- Joins a robot's forearm to its exchangeable tools and keeps them level.
- Datum: pivot axis and middle plane; x ahead, y up, z to the far side.
- Room across: 25 mm between the forearm plates.
- Pivot: two bearings 6 × 13 × 5, outer faces at z ±12, on an axle with a Ø8 collar between them.
- Levelling rod: eye of 7.5 mm radius, 4 thick, with a flush ball bearing 4 × 11 × 4, centred at z −3.5, on a Ø4 pin at (35, 30). It leaves in any direction from straight up to 10° below level, rearward. The pin is 19.6 long; M2.5 screws with Ø5 heads hold it.
- A forearm spacer, radius 4, circles the pivot at 22.5 mm over the same angles.
- Tool tang: 20 wide, from y −5.5 to 6.5, enters 19 deep from the front at x 42. An M4 wing screw clamps it from below at x 30.5.
- Loads: 90 N up or down at a tool 66 ahead; 130 N from the rod.
- Must be light; 100 a year.

Slots, seats and a socket meet here from four directions. Milling would take many set-ups, so I print the block in PA12 and ream only the two bearing seats and the pin's hole.

It is 24 mm wide, 0.5 mm clear of each plate. One bearing seat is 5 mm deep and locates the block. The other is 5.5 mm deep, so its bearing stops at the axle's collar and print errors can't jam the pair.

The rod's slot is 7 mm wide and open in front, above and behind. Small pads close it to 4.3 mm at the pin, so the screws draw them against the bearing's inner ring only. The shorter side of the pin's hole carries about 84 N on 4 × 3.85 mm, or 5.5 MPa.

The socket is 20.5 mm wide, with lead-ins above and below. The wing screw's nut drops into the socket's floor. Clamping lifts the tang against the roof and pulls the nut down on 4 mm of nylon, so it can't come loose.

The part in CadQuery (millimetres):

```python
"""Wrist block."""

import math
import cadquery as cq

WRIST_PIN = (35, 30)  # ahead of and above the wrist pivot
M4_CLEAR = 4.5
NUT_M4 = (7, 3.2)
PRINT_PLAY = 0.25  # on each side, where something goes into a printed piece
BEARING_PRESS = 0.01
WRIST_Y = 12
SHIM = 0.5
ROD_T = 4
TRIANGLE_Y = -1
WRIST_ROD_Y = TRIANGLE_Y - SHIM - ROD_T
ROD_BEARING, PIVOT_BEARING = (4, 11, 4), (6, 13, 5)
PIVOT_SEAT = PIVOT_BEARING[1] - BEARING_PRESS
PIN_COLLAR = 6.5
WRIST_FRONT, WRIST_LOW, WRIST_BOSS, WRIST_TOP_R = 42, -13.5, 11, 7.5
WRIST_SLOT, WRIST_SLOT_LOW, WRIST_PAD_GAP = 7, 18.5, ROD_T + 0.3
WRIST_SEATS = {-1: PIVOT_BEARING[2], 1: PIVOT_BEARING[2] + 0.5}  # depth on each side: the near bearing locates the block, the far one stops at the axle's collar
WRIST_PIN_SINK = (5.4, 2)
TANG_W, TANG_Z, TANG_DEEP, WING_X = 20, (-5.5, 6.5), 19, 30.5
SOCKET_LEAD = 0.8
SOCKET_LOW = TANG_Z[0] - 2 * PRINT_PLAY
WING_NUT_Z = SOCKET_LOW - NUT_M4[1] - PRINT_PLAY


def polar(r, angle, start=(0, 0)):
    return start[0] + r * math.cos(math.radians(angle)), start[1] + r * math.sin(math.radians(angle))


def tangent(a, ra, b, rb):
    """The ends of the line that touches circles a and b on the right of the way from a to b."""
    way = math.degrees(math.atan2(b[1] - a[1], b[0] - a[0]) - math.acos((ra - rb) / math.dist(a, b)))
    return polar(ra, way, a), polar(rb, way, b)


def hull(circles):
    """The outline wrapped round circles (centre, radius), listed anticlockwise."""
    lines = [tangent(*a, *b) for a, b in zip(circles, circles[1:] + circles[:1])]
    profile = cq.Workplane("XY").moveTo(*lines[-1][1])
    for (start, end), (_, r) in zip(lines, circles):
        profile = profile.radiusArc(start, -r).lineTo(*end)
    return profile.close()


def bore(d, start, way, length):
    """A cylinder from start along way."""
    return cq.Solid.makeCylinder(d / 2, length, cq.Vector(*start), cq.Vector(*way))


rod_mid = WRIST_ROD_Y + ROD_T / 2
toe, heel = (WRIST_FRONT - 1, WRIST_LOW + 1), (12, WRIST_LOW + 6)
crown = (WRIST_FRONT - WRIST_TOP_R, WRIST_PIN[1] + 0.5)
block = (
    hull([((0, 0), WRIST_BOSS), (heel, 6), (toe, 1), (crown, WRIST_TOP_R)])
    .extrude(WRIST_Y, both=True)
    .faces("<Z or >Z")
    .edges()
    .fillet(0.9)
)

# slot for the rod's eye; the pin draws a pad each side up to the bearing's inner ring
slot = (
    cq.Workplane("XY", origin=(0, 0, rod_mid))
    .polyline([(WRIST_FRONT + 1, WRIST_SLOT_LOW), (WRIST_FRONT + 1, 50), (0, 50), (0, 12), (WRIST_FRONT - 18, 12), (WRIST_FRONT - 12, WRIST_SLOT_LOW)])
    .close()
    .extrude(WRIST_SLOT / 2, both=True)
)
block = block.cut(slot)
for s in (-1, 1):
    block = (
        block.union(cq.Workplane(obj=bore(PIN_COLLAR + 1, (*WRIST_PIN, rod_mid + s * WRIST_PAD_GAP / 2), (0, 0, s), (WRIST_SLOT - WRIST_PAD_GAP) / 2)))
        .cut(bore(PIVOT_SEAT, (0, 0, s * WRIST_Y), (0, 0, -s), WRIST_SEATS[s]))
        .cut(cq.Solid.makeCone(PIVOT_SEAT / 2 + 0.4, PIVOT_SEAT / 2, 0.4, cq.Vector(0, 0, s * WRIST_Y), cq.Vector(0, 0, -s)))
    )
block = block.cut(bore(PIVOT_BEARING[1] - 2, (0, 0, -WRIST_Y), (0, 0, 1), 2 * WRIST_Y))
block = block.cut(bore(ROD_BEARING[0], (*WRIST_PIN, -WRIST_Y), (0, 0, 1), 2 * WRIST_Y))
for s in (-1, 1):
    block = block.cut(bore(WRIST_PIN_SINK[0], (*WRIST_PIN, s * WRIST_Y), (0, 0, -s), WRIST_PIN_SINK[1]))

# tool socket; the wing screw's nut drops into its floor, so that clamping presses the nut home
back, throat = WRIST_FRONT - TANG_DEEP, WRIST_FRONT - SOCKET_LEAD
way_in = [(back, SOCKET_LOW), (throat, SOCKET_LOW), (WRIST_FRONT, SOCKET_LOW - SOCKET_LEAD), (WRIST_FRONT, TANG_Z[1] + SOCKET_LEAD), (throat, TANG_Z[1]), (back, TANG_Z[1])]
socket = cq.Workplane("XY").polyline(way_in).close().extrude(TANG_W / 2 + PRINT_PLAY, both=True)
nut = (
    cq.Workplane("XZ", origin=(WING_X, SOCKET_LOW, 0))
    .polygon(6, (NUT_M4[0] + 0.3) / math.cos(math.radians(30)))
    .extrude(SOCKET_LOW - WING_NUT_Z)
)
block = block.cut(socket).cut(nut).cut(bore(M4_CLEAR, (WING_X, WRIST_LOW, 0), (0, 1, 0), -WRIST_LOW))

result = block
```
